We need 6,000 spacers a year to tie together the two side plates of a small racing drone. The plates are 1.5 mm thick. Decks 42.0 mm wide sit between them, and tightening the M2.5 × 6 screws at each end must nip those decks.

All six are the same part, though two have extra work. One carries a silicone tube, 3 mm bore and 22 mm long, on which the battery stops; in a 20 g stop it takes 26.5 N at mid-length. The tube must not creep along. Another holds a strap, 16 mm wide and 0.8 mm thick, and the underside of the floor lies 2.45 mm above its centre line. They are in plain view and get grass and grit on them.

The decks must be gripped before the spacer bottoms, so I make it 41.9 mm long, 0.1 mm under their width. It is turned from drawn 6061 bar at the bar's own 4.5 mm diameter, which leaves 0.2 mm under the floor, and anodised against grit.

The screws reach 4.5 mm in, so the thread is 5.5 mm deep. Its drilled hole ends at about 7 mm. Only past that, from 8 mm, does the body taper to a 3.2 mm waist, so the waist is solid. The silicone tube stretches onto it. The waist is 22.9 mm long between its tapers, which keeps the 22 mm tube in place. It also leaves 0.85 mm under the floor for the strap.

The battery's 26.5 N at mid-span gives 26.5 × 41.9 / 4 = 278 N mm, or 86 MPa in the waist. That is about a third of the alloy's yield.

The part in build123d (millimetres):

```python
"""Standoff."""

from build123d import *

INNER_Y = 21  # half the gap between the plates
STANDOFF_D, STANDOFF_WAIST, STANDOFF_END, STANDOFF_TAPER = 4.5, 3.2, 8, 1.5
STANDOFF_SCREW, STANDOFF_CORE, STANDOFF_THREAD, STANDOFF_DRILLED = 2.5, 2.05, 5.5, 6.5  # M2.5 and its depths
STANDOFF_CHAMFER = 0.2
DECK_NIP = 0.1  # the standoffs are so much shorter than the decks are wide, so that the frame screws clamp the decks
STANDOFF_L = 2 * INNER_Y - DECK_NIP

length, r, waist = STANDOFF_L, STANDOFF_D / 2, STANDOFF_WAIST / 2
screw_r, core = STANDOFF_SCREW / 2, STANDOFF_CORE / 2
half = [(0, STANDOFF_DRILLED + 0.6 * core), (core, STANDOFF_DRILLED), (core, STANDOFF_THREAD), (screw_r, STANDOFF_THREAD), (screw_r, 0),
        (r - STANDOFF_CHAMFER, 0), (r, STANDOFF_CHAMFER), (r, STANDOFF_END), (waist, STANDOFF_END + STANDOFF_TAPER)]
with BuildPart() as standoff:
    with BuildSketch(Plane.XZ):
        Polygon(*half, *[(x, length - z) for x, z in reversed(half)], align=None)
    revolve(axis=Axis.Z)

result = standoff.part
```
